At the back of each wire shelf in a laboratory refrigerator, something must stop containers 35 mm or more high from being pushed off the deck, without blocking the air that passes there. It stands on the shelf's rear wire, which is 8 mm thick and straight for 239 mm to each side of its middle. From that wire's centre, the deck wires' tops are 6.5 mm up, and the outermost ones, 2.5 mm thick, lie 218.5 mm to each side. The shelf slides out between rails whose upper flanges reach in to 246.5 mm from the middle. A container of 5 kg, a twelfth of the shelf's load of 60 kg, pushes back with about 15 N at a friction of 0.3. It is kept at +2 to +14 °C, wiped with 70% ethanol and rinsed; with four shelves to a cabinet, 8,000 are needed a year.

A single bent wire stops a container and leaves the air its way, where a plate would shut the shelf's rear edge. It is a wide, upturned U of 5 mm S355 wire, welded by both ends to the top of the rear wire.

The crossbar's top is 41.5 mm above the rear wire's centre, 35 mm above the deck. The gap beneath it is 30 mm, so a 35 mm container cannot slip under. If 15 N acts at mid-span, the bending is 15 × 452 / 4 = 1.7 N m, or 138 MPa in 5 mm wire, well below the steel's 355 MPa.

The legs stand 226 mm from the middle. There they miss the last deck wires by nearly 4 mm, so they weld straight onto the frame, and pass the rails' flanges with 18 mm to spare. The corners are bent to 8 mm on the wire's centreline. The guard is powder coated together with its shelf, after welding, so the coat covers the joints.

CAD program (FreeCAD, mm):

```python
"""Shelf guard."""

import math

import FreeCAD as App
import Part
from FreeCAD import Vector

ROD = 8
TRUSS_ROD = 5
TRUSS_R = 8

X = 226
TOP = 39
BOTTOM = ROD / 2

# Wire through its corner points
x = X - TRUSS_R
z = TOP - TRUSS_R
m = TRUSS_R * math.sqrt(0.5)
path = Part.Wire([
    Part.LineSegment(Vector(-X, 0, BOTTOM), Vector(-X, 0, z)).toShape(),
    Part.Arc(Vector(-X, 0, z), Vector(-x - m, 0, z + m), Vector(-x, 0, TOP)).toShape(),
    Part.LineSegment(Vector(-x, 0, TOP), Vector(x, 0, TOP)).toShape(),
    Part.Arc(Vector(x, 0, TOP), Vector(x + m, 0, z + m), Vector(X, 0, z)).toShape(),
    Part.LineSegment(Vector(X, 0, z), Vector(X, 0, BOTTOM)).toShape(),
])
profile = Part.Wire(Part.makeCircle(TRUSS_ROD / 2, Vector(-X, 0, BOTTOM), Vector(0, 0, 1)))

result = path.makePipeShell([profile], True, False)
Part.show(result)
```
